- Two gear pins stand in the floor of a toy's torso. This part steadies their free tops and keeps loose wires out of the worm drive.
- Datum: the torso's axis and the floor's top face; x to the left, y to the back.
- Pins, 2 mm steel: A at (-12.5, -18.4), top at z 17.1; B at (-1.0, -19.0), top at z 10.8.
- Gear on A: 10.9 mm across, top face at z 15.4. Gear on B: 18.6 mm across, top at z 8.0.
- Worm: 5.9 mm across, along y at x -20, z 14.4, from y -22.4 to -14.4. Its motor's front face is at y -11.5, from x -27.5 to -12.5, up to z 24.4.
- Gearbox, lowered in later: beside the gear on A it fills all that is left of x -8.3 and behind y -17.7, but for a notch up to z 15.9 that lets this gear in. Below z 17.7 its front edge curves back with a radius of 9.2 mm.
- Posts to stand on: (11, -19) at z 8.3 and (-25.6, -14.3) at z 17.7, each drilled for a 1.7 mm screw.
- Load: about 7 N sideways at pin B, less at A.
- Stay within 32 mm of the axis.
- Yearly need: 100,000.

The two posts differ by 9.4 mm in height, and the tops of the gears by 7.4 mm. The bridge is therefore a step: a low arm over the gear on B, a riser, and a roof over the worm and the gear on A. The riser stands in the narrow space between that gear and pin B. It passes the gear's teeth by 0.43 mm. If it stood 0.3 mm nearer to them, only 0.13 mm would be left, and play in the bores of gear and bridge can take nearly all of that.

Loads are a few newtons and the gears rub on it lightly at most, so ABS with 1.3 mm plates will do.

Each pin enters a blind boss, which also stops it from climbing out. Pin B gets 2.5 mm of support, in a boss that rises above the arm. Pin A gets 1.5 mm, in a boss that hangs from the roof to 0.2 mm above its gear. The holes are 2.15 mm with chamfered mouths, so that both pins are found at once.

The roof clears the worm by about 0.4 mm, too little for a wire. An outer edge slanted straight from x -19.5 to the screw's eye would leave the worm's front corner bare by 1.3 mm. The edge therefore follows an arc 31.5 mm from the axis, as far out as the eye reaches; about 0.6 mm stays bare, too little for a wire. One screw at each end holds the bridge.

The model, in CadQuery:

```python
"""Gear bridge. Holds the tops of the clutch pin (B) and the worm wheel's pin (A). Its roof lies over the worm and the worm wheel, to keep leads out of them.
Here z = 0 lies 60.4 mm below the floor's top face."""

import math
import cadquery as cq

DRAFT = 1.0
SMALL = dict(d=1.7, pilot=1.3, clear=2.0, boss=3.8, recess=3.8)
PIN_FREE = 2.15
LEAD_IN = 0.3
MODULE = 0.5
PINION = 10
WORM_WHEEL = 20
CLUTCH_WHEEL = 36
WAIST_PINION = 12
RING_GEAR = 64
GEAR_FACE = 2
WORM_AT = (-20, 74.8)
WORM_D = 5
WORM_WHEEL_AT = (WORM_AT[0] + WORM_D / 2 + MODULE * WORM_WHEEL / 2, -18.4)
BRIDGE_Z = 68.7
BRIDGE_ROOF = 78.1
BRIDGE_SCREWS = [(11, -19, BRIDGE_Z), (-25.6, -14.3, BRIDGE_ROOF)]


def crossing(a, ra, b, rb):
    """Where the circles about a and b cross, left of the line from a to b."""
    gap = math.dist(a, b)
    turn = math.atan2(b[1] - a[1], b[0] - a[0]) + math.acos((ra**2 + gap**2 - rb**2) / (2 * ra * gap))
    return a[0] + ra * math.cos(turn), a[1] + ra * math.sin(turn)


CLUTCH_AT = crossing((0, 0), MODULE * (WAIST_PINION + RING_GEAR) / 2, WORM_WHEEL_AT, MODULE * (PINION + CLUTCH_WHEEL) / 2)


def cone(at, d, start, end, tip=None):
    """A round pin of diameter d at start, narrowing by the draft or to the diameter tip."""
    height = abs(end - start)
    tip = d - 2 * height * math.tan(math.radians(DRAFT)) if tip is None else tip
    return cq.Solid.makeCone(d / 2, tip / 2, height, cq.Vector(*at, start), cq.Vector(0, 0, end - start))


def cylinder(at, d, start, end):
    return cq.Workplane("XY", origin=(*at, start)).circle(d / 2).extrude(end - start)


def lead_in(at, d, mouth, size=LEAD_IN):
    """The chamfer at the mouth of a hole of diameter d that runs upward."""
    return cone(at, d + 2 * size, mouth, mouth + 1.5 * size, tip=d - size)


CLUTCH_PIN_Z = 59.2
RISER_X = -5.9  # passes the worm wheel's teeth by 0.43

low, high = (at[:2] for at in BRIDGE_SCREWS)

arm_length = low[0] - (RISER_X + 3)
arm = (
    cq.Workplane("XY", origin=(0, 0, BRIDGE_Z))
    .center(low[0] - arm_length / 2, low[1])
    .slot2D(arm_length + 4.6, 4.6)
    .extrude(1.3)
)
foot = cq.Workplane("XY", origin=(RISER_X + 1.2, -20.35, BRIDGE_Z)).rect(3.6, 4.5).extrude(1.3)

riser = (
    cq.Workplane("XY", origin=(0, 0, BRIDGE_Z + 1.3))
    .moveTo(RISER_X + 0.1, -20.35)
    .rect(1.4, 4.5)
    .workplane(offset=BRIDGE_ROOF - BRIDGE_Z - 1.3)
    .moveTo(RISER_X - 0.05, -20.35)
    .rect(1.4, 4.3)
    .loft(ruled=True)
)

# The roof's outer edge follows an arc of radius 31.5 about the torso's axis, to cover the worm's front corner
roof = (
    cq.Workplane("XY", origin=(0, 0, BRIDGE_ROOF))
    .polyline([
        (RISER_X + 0.65, -18.2), (RISER_X + 0.65, -22.5), (-10, -24.2), (-20.1, -24.2), (-22.5, -22),
        (-25.1, -19), (-27.2, -15.6), (-25.6, -13.3), (-8.8, -13.3), (-8.8, -18.2),
    ])
    .close()
    .extrude(1.3)
    .edges("|Z and <Y")
    .fillet(2)
    .edges(cq.selectors.NearestToPointSelector((-8.8, -13.3, BRIDGE_ROOF + 0.65)))
    .fillet(1)
    .union(cylinder(high, 4.4, BRIDGE_ROOF, BRIDGE_ROOF + 1.3))
)

bridge = (
    arm.union(foot)
    .union(riser)
    .union(roof)
    .union(cq.Workplane(obj=cone(WORM_WHEEL_AT, 3.9, BRIDGE_ROOF, WORM_AT[1] + GEAR_FACE / 2 + 0.2)))
    .union(cq.Workplane(obj=cone(CLUTCH_AT, 4, BRIDGE_Z, CLUTCH_PIN_Z + 13.1)))
)
for at, mouth, top in ((WORM_WHEEL_AT, WORM_AT[1] + GEAR_FACE / 2 + 0.2, BRIDGE_ROOF), (CLUTCH_AT, BRIDGE_Z, CLUTCH_PIN_Z + 12.2)):
    bridge = bridge.cut(cylinder(at, PIN_FREE, mouth, top)).cut(cq.Workplane(obj=lead_in(at, PIN_FREE, mouth)))
for x, y, z in BRIDGE_SCREWS:
    bridge = bridge.cut(cylinder((x, y), SMALL["clear"], z, z + 1.3))

result = bridge
```
